Squeezing this lever under the grip of a push handle lowers a lift table; letting go stops it. It works through a cable.

- Datum: the lever's pivot, a fixed 6 mm pin between two cheeks that stand 12 mm apart. The grip, a 32 mm round bar, runs parallel to the lever with its axis 55 mm above the pivot.
- The cable's 2 mm wire comes up 20 mm from the pivot, toward the middle of the grip. It ends in a 7 mm nipple that must bear on the lever's upper side.
- The block that guides the wire has its flat top 9 mm below the pivot. The lever rests on it when released.
- Squeezing must pull the wire at least 5 mm against up to 200 N.
- Hand force: under 100 N, with the fingers about 100 mm from the pivot.
- Used some ten times a day, indoors, with bare hands.
- 2,000 a year are needed.

Leverage comes first. With the wire at 20 mm and the fingers at 100 mm, 200 N on the wire takes 200 x 20 / 100 = 40 N of squeeze. The lever is 125 mm from pivot to the centre of its rounded tip, long enough for a full hand. It swings nearly 17 degrees before the tip meets the grip, which pulls the wire just over 5 mm.

It is laser-cut from 10 mm S235 plate, which leaves 1 mm on each side between the cheeks. The thickness also leaves 3.75 mm beside the 2.5 mm wire hole, which is drilled through the lever from edge to edge.

The upper edge stays parallel to the lower one for the first 40 mm, so the nipple bears on a flat. From there the lever tapers from 18 to 12 mm deep, which lets it swing further before the tip meets the grip. The lower edge is straight and lies flat on the guide block at rest.

The pivot hole is drilled to 6.2 mm to turn on the pin. Tumbling takes off the sharp edges before powder coating.

The part in build123d (millimetres):

```python
"""Release lever."""

from math import acos, degrees
from build123d import *

BAR = 10
LEVER_R = 9
LEVER_L = 125
LEVER_TIP = 6
LEVER_ARM = 20
WIRE_HOLE, PIVOT_HOLE = 2.5, 6.2
ALONG_Y = Rot(-90, 0, 0)


def belt(*discs):
    """The outline stretched round discs (x, y, radius), taken anticlockwise; radius 0 is a corner."""
    spans = []
    for (x, y, r), (u, v, s) in zip(discs, discs[1:] + discs[:1]):
        run = Vector(u - x, v - y)
        out = run.normalized().rotate(Axis.Z, -degrees(acos((r - s) / run.length)))
        spans.append((Vector(x, y) + out * r, Vector(u, v) + out * s, s))
    with BuildSketch() as sketch:
        with BuildLine():
            for (start, end, radius), (onward, _, _) in zip(spans, spans[1:] + spans[:1]):
                Line(start, end)
                if radius:
                    TangentArc(end, onward, tangent=end - start)
        make_face()
    return sketch.sketch


def plate(shape, thickness, holes=()):
    """A flat piece about its middle plane; holes are (x, y, diameter)."""
    with BuildPart() as piece:
        with BuildSketch():
            add(shape)
            for x, y, d in holes:
                with Locations((x, y)):
                    Circle(d / 2, mode=Mode.SUBTRACT)
        extrude(amount=thickness / 2, both=True)
    return piece.part


shape = belt((0, 0, LEVER_R), (-2 * LEVER_ARM, LEVER_R, 0), (-LEVER_L, LEVER_TIP - LEVER_R, LEVER_TIP))
with BuildPart() as piece:
    add(plate(shape, BAR, [(0, 0, PIVOT_HOLE)]))
    with Locations(Pos(-LEVER_ARM, 0) * ALONG_Y):
        Hole(WIRE_HOLE / 2)

result = piece.part
```
